- Core of a robot's head; nods ±35° on the neck and carries the face with its camera.
- Datum: the nod axis; heights above it.
- Neck: a barrel 46 mm across and 60 long on the axis. On the left a servo's output face stands at x 30.5, with four M2.5 threads on a 15 mm circle; 3 N m, peak 6. On the right an 11.8 mm bearing pin enters from outside, held by two 2.2 mm screws on a 17 mm circle.
- Face frame: rear face 52 mm forward, holes for 2.9 mm screws at x ±26, heights 46 and 72. Its temples are 97 mm apart.
- The camera's plug projects back at height 96; its lead comes up from the neck, out of the top of the barrel at x -22. Level with the plug, at x ±22.5, the heads of the camera's two M3 screws stand 3 mm out of the frame's rear face.
- Head mass about 1 kg. Top at most 160 mm up.
- 100 a year.

The head is a fork below and a box above. Printing in PA12 makes both in one piece, with the screw posts inside.

- The fork's cheeks are solid, 8.5 mm thick and 61 mm apart, 0.5 mm clear of the barrel at each end. At peak torque each servo screw carries 6 / (4 x 0.0075) = 200 N, so they pass through full thickness, not a thin skin.
- The cheeks end in a 23 mm radius round the axis. The box's floor lies 30 mm above the axis, 7 mm over the barrel at any nod.
- The right cheek has a 12 mm hole for the pin and two pilot holes.
- The box has 3 mm walls, is 96 mm wide to fit between the temples, and ends 144 mm up. Behind the front wall the floor's underside slopes up, and an inside that only followed it 3 mm further back would leave 3 x sin 22.5° = 1.1 mm in a strip 7 mm wide. So the floor's inside rises to 38 mm above the axis there, from the front wall back to 37 mm forward of the axis, which keeps the floor 3 mm thick and stays 4 mm under the lower posts.
- Four 8 mm posts, 12 mm long, take the face's screws.
- A 68 x 16 mm window clears the plug and the camera's screw heads, and a 38 x 32 mm hole in the floor passes the lead.

The model, in FreeCAD:

```python
"""Skull. The black core of the head, forked over the neck.

It looks along -y, and its left is +x. z counts from the floor under the robot: the nod axis lies at y = 0, z = 1536.
"""

import math
import FreeCAD as App
import Part
from FreeCAD import Vector

NOD_Z, TOP_Z = 1536, 1680
WALL = 3  # of covers
LEFT, RIGHT = Vector(1, 0, 0), Vector(-1, 0, 0)
BACK = Vector(0, 1, 0)
FAR = 600  # reaches past any piece


def polar(radius, degrees):
    return radius * math.cos(math.radians(degrees)), radius * math.sin(math.radians(degrees))


def circle_of(diameter, count, first=0):
    return [polar(diameter / 2, first + 360 * k / count) for k in range(count)]


def mirrored(half):
    """A whole outline from its half on +x; a point is (x, y) or (x, y, corner radius)."""
    return [*half, *[(-p[0], *p[1:]) for p in half[::-1] if p[0]]]


def outline(points):
    """A face from corners (x, y) or (x, y, corner radius)."""
    corners = []
    for before, here, after in zip(points[-1:] + points[:-1], points, points[1:] + points[:1]):
        p = Vector(here[0], here[1], 0)
        if len(here) < 3 or not here[2]:
            corners.append((p,))
            continue
        a = (Vector(before[0], before[1], 0) - p).normalize()
        b = (Vector(after[0], after[1], 0) - p).normalize()
        half = a.getAngle(b) / 2
        reach = here[2] / math.tan(half)
        middle = p + (a + b).normalize() * (here[2] / math.sin(half) - here[2])
        corners.append((p + a * reach, middle, p + b * reach))
    edges = []
    for here, after in zip(corners, corners[1:] + corners[:1]):
        if len(here) == 3:
            edges.append(Part.Arc(*here).toShape())
        edges.append(Part.makeLine(here[-1], after[0]))
    return Part.Face(Part.Wire(edges))


def oblong(x0, x1, y0, y1, radius=0):
    return outline([(x0, y0, radius), (x1, y0, radius), (x1, y1, radius), (x0, y1, radius)])


def prism(face, axis, start, end):
    """A face pulled along an axis. Its x and y are: along "x", y and z; along "y", x and z; along "z", x and y."""
    way, turn = {
        "x": (LEFT, App.Rotation(Vector(1, 1, 1), 120)),
        "y": (BACK, App.Rotation(Vector(1, 0, 0), 90)),
        "z": (Vector(0, 0, 1), App.Rotation()),
    }[axis]
    placed = face.transformed(App.Placement(way * start, turn).toMatrix())
    return placed.extrude(way * (end - start))


def block(x0, x1, y0, y1, z0, z1):
    return Part.makeBox(x1 - x0, y1 - y0, z1 - z0, Vector(x0, y0, z0))


def rod(diameter, at, along, length):
    return Part.makeCylinder(diameter / 2, length, Vector(*at), along)


M2_5_CLEAR = 2.9
HORN_SCREWS = circle_of(15, 4, 45)
FORK_X, BARREL_D = (30.5, 39), 46
HEAD_CAMERA_Z = 1632
BULKHEAD_Y = (-58, -52)
HEAD_SCREWS = [(x, z) for x in (-26, 26) for z in (1582, 1608)]
PIN_SCREWS = circle_of(17, 2)


def skull_body(inset):
    i, r = inset, BARREL_D / 2 - inset
    side = outline([
        (BULKHEAD_Y[1] + i, 1572), (-r, 1560), (-r, NOD_Z - r, r - 0.5), (r, NOD_Z - r, r - 0.5), (r, 1598, 30),
        (32 - i, 1628, 20), (16 - i, TOP_Z - i, 12 - i), (-45 + i, TOP_Z - i, 10 - i), (BULKHEAD_Y[1] + i, 1660),
    ])
    front = outline(mirrored([(FORK_X[1] - i, 1490), (FORK_X[1] - i, 1596, 30), (48 - i, 1630, 30), (48 - i, TOP_Z + 0.2 - i, 9 - i)]))
    return prism(side, "x", -FAR, FAR).common(prism(front, "y", -FAR, FAR))


# The floor's inside is higher at the front, where its underside slopes up
floor = prism(outline([(-FAR, 0), (FAR, 0), (FAR, 1569), (-37, 1569), (-37, 1574), (-FAR, 1574)]), "x", -FAR, FAR)
posts = [rod(8, (x, -FAR, z), BACK, FAR + BULKHEAD_Y[1] + 12) for x, z in HEAD_SCREWS]

room = skull_body(WALL).cut([floor, *posts])
skull = skull_body(0).cut(room)
for opening in (
    block(-FORK_X[0], FORK_X[0], -FAR, FAR, 0, 1566),
    prism(oblong(-28, 10, -20, 12, 8), "z", 1560, 1580),
    block(-34, 34, -FAR, BULKHEAD_Y[1] + WALL + 1, HEAD_CAMERA_Z - 8, HEAD_CAMERA_Z + 8),
):
    skull = skull.cut(opening)

holes = [rod(1.7, (-FORK_X[1], y, NOD_Z + z), LEFT, 8) for y, z in PIN_SCREWS]
holes += [rod(12, (0, 0, NOD_Z), RIGHT, FAR)]
holes += [rod(2.4, (x, BULKHEAD_Y[1], z), BACK, 10) for x, z in HEAD_SCREWS]
holes += [rod(M2_5_CLEAR, (FORK_X[1], y, NOD_Z + z), RIGHT, FORK_X[1]) for y, z in HORN_SCREWS]
skull = skull.cut(holes)

result = skull.removeSplitter()
Part.show(result)
```
